This wheel takes the second 5:1 step in a servo's gear train. Its axis is the datum, with z 0 at the gear deck. A steel pinion drives it from 9 mm away: 10 teeth, module 0.3, profile shift +0.35, teeth from z 1.4 to 3.55. Another wheel, on that pinion's axis, turns below it up to z 1.4. A fixed turret, 6.6 mm across at the deck, stands on our axis up to z 4.95, and the wheel has to turn around and over it.

It drives a coaxial steel pinion that starts at z 5: 10 teeth, module 0.4, shift +0.35, whose teeth can be turned down to 4.48 mm where they join the wheel. A further wheel passes above from z 8. The stall torque is 0.136 N m, which puts 18 N on the teeth. Greased, up to 50 °C, 100,000 a year.

The turret stands where a flat wheel's middle would be, so this one is a hat: 50 teeth at the brim and a crown above the turret. The bore is 7.4 mm, 0.4 mm clear of the turret's foot all round, and the hat's wall is 0.9 mm.

The brim is 1.6 mm wide, from z 1.7 to 3.3, which leaves 0.3 mm over the wheel below and stays within the driving pinion's teeth. A shift of -0.35 matches the pinion and keeps the 9 mm centres.

At 18 N, brass C360 will do, though I estimate 160 MPa at the tooth root, which needs a stall test. It is turned from bar, hollowed, broached and hobbed.

The crown is 1.8 mm thick. Its toothed hole grips the upper pinion's turned-down teeth with 0.04 mm of press, so torque passes through teeth and not through friction. A countersink on top leads the pinion in.

The part in build123d (millimetres):

```python
"""Second wheel."""

from functools import cache
from math import acos, cos, pi, radians, sin, tan
from typing import NamedTuple
from build123d import *

SLIP = 0.05  # play at a locating lip, a pilot or a thrust face
ROOM = 0.2  # where sizes of several pieces add up


class Gear(NamedTuple):
    module: float
    teeth: int
    shift: float
    z0: float
    z1: float

    @property
    def pitch_d(self):
        return self.module * self.teeth

    @property
    def tip_d(self):
        return self.pitch_d + 2 * self.module * (1 + self.shift)

    @property
    def root_d(self):
        return self.tip_d - 4.5 * self.module

    @property
    def seat_d(self):
        """A pinion's teeth are turned down to this where they key its wheel."""
        return self.pitch_d + 1.2 * self.module

    @property
    def hole_d(self):
        """Across the inner teeth of the wheel that sits on this pinion."""
        return self.pitch_d - 0.5 * self.module

    @property
    def mouth_d(self):
        """The countersink of that wheel's hole, which clears the corner of the seat."""
        return self.seat_d + ROOM

    @property
    def width(self):
        return self.z1 - self.z0


PRESSURE_ANGLE, SHIFT, BACKLASH = 20, 0.35, 0.02
WHEEL_1 = Gear(0.3, 50, -SHIFT, 0.4, 1.4)
PINION_1 = Gear(0.3, 10, SHIFT, WHEEL_1.z0, 3.55)
WHEEL_2 = Gear(0.3, 50, -SHIFT, 1.7, 3.3)
PINION_2 = Gear(0.4, 10, SHIFT, 5, 10)
WHEEL_3 = Gear(0.4, 35, -SHIFT, 8, PINION_2.z1)
PINION_3 = Gear(0.5, 12, SHIFT, PINION_1.z1 + SLIP, WHEEL_3.z1)
HAT_D, HAT_BORE, HAT_CROWN = 9.2, 7.4, 1.8
KEYED_PRESS = {PINION_1: 0.04, PINION_2: 0.04, PINION_3: 0.02}  # of a pinion's teeth in their wheel; the hardened wheel takes less than the brass ones
MOUTH_ANGLE = 120
LEAD_IN = 0.3
STAND = (Align.CENTER, Align.CENTER, Align.MIN)


def level(z):
    return Plane.XY.offset(z)


def polar(radius, angle):
    return radius * cos(angle), radius * sin(angle)


def half_tooth(gear, diameter):
    """Half the angle that an involute tooth takes at a diameter."""
    alpha = radians(PRESSURE_ANGLE)
    there = acos(min(1, gear.pitch_d * cos(alpha) / diameter))
    thickness = gear.module * (pi / 2 + 2 * gear.shift * tan(alpha)) - BACKLASH
    return thickness / gear.pitch_d + tan(alpha) - alpha - tan(there) + there


def gear_plan(gear, z=0):
    """Involute teeth with rounded roots, the first on +X."""
    start = max(gear.root_d + 0.7 * gear.module, gear.pitch_d * cos(radians(PRESSURE_ANGLE)))
    flank = [start + (gear.tip_d - start) * (k / 4) ** 1.5 for k in range(5)]
    step, foot = 2 * pi / gear.teeth, half_tooth(gear, start)
    with BuildSketch(level(z)) as plan:
        with BuildLine():
            for a in (k * step for k in range(gear.teeth)):
                up, down = ([polar(d / 2, a + side * half_tooth(gear, d)) for d in flank] for side in (-1, 1))
                Spline(up)
                ThreePointArc(up[-1], polar(gear.tip_d / 2, a), down[-1])
                Spline(down)
                ThreePointArc(down[0], polar(gear.root_d / 2, a + step / 2), polar(start / 2, a + step - foot))
        make_face()
    return plan.sketch


def keyed_hole(pinion):
    """Corners of the toothed hole that grips a pinion's turned-down teeth."""
    press = KEYED_PRESS[pinion]
    inner, outer = pinion.hole_d, pinion.seat_d - press
    corners = ((inner, -1), (outer, -1), (outer, 1), (inner, 1))
    return [polar(d / 2, 2 * pi * k / pinion.teeth + side * (half_tooth(pinion, d) - press / d)) for k in range(pinion.teeth) for d, side in corners]


def mouth(pinion, z, way):
    """The countersink that leads a pinion into its wheel, from the face at z that looks up (way 1) or down."""
    r = pinion.mouth_d / 2
    with BuildPart() as sink:
        with BuildSketch(Plane.XZ):
            Polygon((0, z), (r, z), (0, z - way * r / tan(radians(MOUTH_ANGLE / 2))), align=None)
        revolve(axis=Axis.Z)
    return sink.part


@cache
def make_wheel_2():
    """Hat-shaped, so that it covers the turret. Origin: on its axis at the underside of the teeth, 1.7 above the gear deck."""
    under_crown = PINION_2.z0 - WHEEL_2.z0
    with BuildPart() as part:
        extrude(gear_plan(WHEEL_2), amount=WHEEL_2.width)
        Cylinder(HAT_D / 2, under_crown + HAT_CROWN, align=STAND)
        chamfer(part.edges().group_by(Axis.Z)[-1], LEAD_IN)
        Cylinder(HAT_BORE / 2, under_crown, align=STAND, mode=Mode.SUBTRACT)
        with BuildSketch(level(under_crown)):
            Polygon(keyed_hole(PINION_2), align=None)
        extrude(amount=HAT_CROWN, mode=Mode.SUBTRACT)
        add(mouth(PINION_2, under_crown + HAT_CROWN, 1), mode=Mode.SUBTRACT)
    return part.part


result = make_wheel_2()
```
